- Protects a small circuit board in the top of a delivery robot's cabinet, where hands and parcels come close.
- Board: 96 x 64 mm, 12 V. Datum: its middle, on the component side.
- Four spacers stand on the board at x = ±28, y = ±27 mm. They are 15 mm high, with M3 threads in their ends.
- Plugs sit along both short edges (x = ±48 mm). Their cables leave in the x direction and must come off with the cover in place.
- The board needs air, and nothing may touch it.
- Load: a push by a hand or a parcel. Dry air, 10 to 40 °C.
- 300 are needed a year.

The long edges need a guard, while the short edges must stay open for plugs and air. That makes the lid a shallow channel: a flat top with a skirt along each long side and nothing at the ends.

I cut it by laser from 1.2 mm DC01 and fold it twice. It is 100 mm long, 2 mm past the board at each end, and 73 mm wide, so the skirts stand 3.3 mm outside the board's edges. They are 12 mm high over the outside. On 15 mm spacers they end 4.2 mm above the board, which keeps fingers off the parts, lets air in and can't short a track.

Four 3.4 mm holes match the spacers, which carry a push straight past the board's components. The screw heads stay about 4 mm clear of the bends and seat flat. Powder coating covers the cut edges that a hand may touch.

The model, in CadQuery:

```python
"""Board lid, drawn upside down: z = 0 is the outside of its top, and the skirts point to +z.

Fitted, z = 0 lies 16.2 mm over the board's component side, and +z points to the board.
"""

import cadquery as cq

SKIN = 1.2  # panels; every sheet is bent at an inside radius of its thickness
CLEAR = {3: 3.4, 4: 4.5, 6: 6.6}  # clearance holes
LOCK_BOARD = (96, 64)
LOCK_BOARD_HOLES = (56, 54)
LID_SKIRT = 12

length = LOCK_BOARD[0] + 4
width = LOCK_BOARD[1] + 9

inside = (
    cq.Workplane("XY", origin=(0, 0, SKIN))
    .box(length, width - 2 * SKIN, LID_SKIRT, centered=(True, True, False))
    .edges("|X and <Z")
    .fillet(SKIN)
)

holes = (
    cq.Workplane("XY")
    .rarray(*LOCK_BOARD_HOLES, 2, 2)
    .circle(CLEAR[3] / 2)
    .extrude(SKIN)
)

lid = (
    cq.Workplane("XY")
    .box(length, width, LID_SKIRT, centered=(True, True, False))
    .edges("|X and <Z")
    .fillet(2 * SKIN)
    .cut(inside)
    .cut(holes)
)

result = lid
```
